- Job: swings a crawler's tracked tail on its arm, and carries the tail's two free track wheels.
- All distances are from the middle, and alike on both sides unless stated.
- Arm bearings: 10 mm bore, 36 to 41 mm.
- Tail rails: 5 mm thick, 43 to 48 mm, each with a hexagonal hole 8 mm across flats. They are fitted from the ends.
- Track wheels: on bearings of 6 mm bore, from 48.5 to 70.5 mm; they must not come off.
- Drive gear: 12 mm bore, with a 3 mm cross pin 22.5 mm left of the middle.
- Angle encoder: pushed onto 12 mm, from 28 to 33 mm on the right.
- Load: 8 N m from the gear. Each wheel's chain pulls up to 390 N, centred at 59.5 mm.
- Open to grit and knocks. Two a year.

The wheels settle the material. At the root of each 6 mm end the chain bends the shaft with 390 N × 11 mm = 4.3 N m, which is about 200 MPa before any knock. That is near the yield of ordinary stainless, so I turn the shaft from quenched and tempered 42CrMo4.

It steps down from the middle: 11.96 mm for gear and encoder, 10 mm for the arm's bearings, 6 mm for the wheels. The 12 mm part's shoulders keep the shaft between the arm's bearings, and circlip grooves at 70.5 mm keep the wheels on.

The hexagons are milled out of the 10 mm journals. At 7.94 mm across flats their corners measure 9.2 mm, so they come out full. The 0.06 mm of play lets the rails slide on and costs about 0.75° either way. A 7.5 mm collar, 0.5 mm long, sets off each wheel's bearing and still passes through the rail's hexagon.

CAD program (FreeCAD, mm):

```python
"""Wrist shaft."""

import math
import FreeCAD as App
import Part
from FreeCAD import Vector

BEARINGS = {"686": (6, 13, 5), "688": (8, 16, 5), "6800": (10, 19, 5), "6803": (17, 26, 5), "6804": (20, 32, 7)}
CIRCLIPS = {6: (0.7, 5.7, 1.3, 2.7), 17: (1, 16.2, 2.3, 3.8), 20: (1.2, 19, 2.6, 4)}  # DIN 471: thickness, groove, width, lug
EDGE = 0.3  # lead-in on turned edges
SLIP = 0.04
GEAR_W = 6
IDLER_HUB = 11
REBATE = 1.5
JOINT_GEAR_GAP = 1
SHAFT_D = 12
SHAFT_HEX = 8
HEX_PLAY = 0.06
JOINT_HUB_L = 7
JOINT_PIN_D = 3
SECOND_HALF = 42.5
SECOND_INSIDE = 33
REAR_CHAIN_Z = 59.5
BODY_HALF = 43
RAIL_T = 5


def turned_outline(start, steps):
    """Corners (radius, z) of a round piece's half section. Steps are (diameter, end); grooves stay sharp."""
    starts = [start] + [end for _, end in steps]
    radii = [d / 2 for d, _ in steps]
    points = []
    for k, (_, end) in enumerate(steps):
        edge = min(EDGE, (end - starts[k]) / 4)
        for z, other, way in ((starts[k], k - 1, 1), (end, k + 1, -1)):
            proud = not 0 <= other < len(steps) or radii[k] - radii[other] > 2 * EDGE
            points += [(radii[k] - edge, z), (radii[k], z + way * edge)][::way] if proud else [(radii[k], z)]
    return points + [(0, steps[-1][1]), (0, start)]


def turned_section(start, steps):
    points = [Vector(r, 0, z) for r, z in turned_outline(start, steps)]
    return Part.Face(Part.makePolygon(points + points[:1]))


def circlip_groove(shaft, z):
    """Steps of a DIN 471 groove that begins at z."""
    thickness, groove = CIRCLIPS[shaft][:2]
    return [(shaft, z), (groove, z + thickness + 0.1)]


def hexagon_flats(z, length):
    """What is milled off a journal to leave its hexagon."""
    radius = (SHAFT_HEX - HEX_PLAY) / 2 / math.cos(math.radians(30))
    corners = [Vector(radius * math.cos(math.radians(a)), radius * math.sin(math.radians(a)), z) for a in range(0, 360, 60)]
    hexagon = Part.Face(Part.makePolygon(corners + corners[:1])).extrude(Vector(0, 0, length))
    return Part.makeCylinder(SHAFT_D, length, Vector(0, 0, z)).cut(hexagon)


JOINT_PIN_Z = GEAR_W + JOINT_HUB_L / 2
CORNER_SHAFT_D = BEARINGS["686"][0]


def joint_gear_z(inside):
    return JOINT_GEAR_GAP - inside


def both_ends(steps):
    """A shaft that is the same both ways from z = 0."""
    ends = [end for _, end in steps]
    return -ends[-1], [(d, -end) for (d, _), end in zip(steps[:0:-1], ends[-2::-1])] + steps


def joint_bearing_z(half):
    return half - REBATE - BEARINGS["6800"][2]


SHAFT_JOURNAL_D = BEARINGS["6800"][0]
WRIST_SHAFT = both_ends([(SHAFT_D - SLIP, joint_bearing_z(SECOND_HALF)), (SHAFT_JOURNAL_D, BODY_HALF + RAIL_T), (SHAFT_HEX - 0.5, REAR_CHAIN_Z - IDLER_HUB),
                         *circlip_groove(CORNER_SHAFT_D, REAR_CHAIN_Z + IDLER_HUB), (CORNER_SHAFT_D, REAR_CHAIN_Z + IDLER_HUB + 2.5)])


def make_wrist_shaft():
    shaft = turned_section(*WRIST_SHAFT).revolve(Vector(0, 0, 0), Vector(0, 0, 1), 360)
    for z in (-BODY_HALF - RAIL_T, BODY_HALF):
        shaft = shaft.cut(hexagon_flats(z, RAIL_T))
    pin_hole = Part.makeCylinder(JOINT_PIN_D / 2, SHAFT_D, Vector(SHAFT_D / 2, 0, joint_gear_z(SECOND_INSIDE) + JOINT_PIN_Z), Vector(-1, 0, 0))
    return shaft.cut(pin_hole).removeSplitter()


result = make_wrist_shaft()
Part.show(result)
```
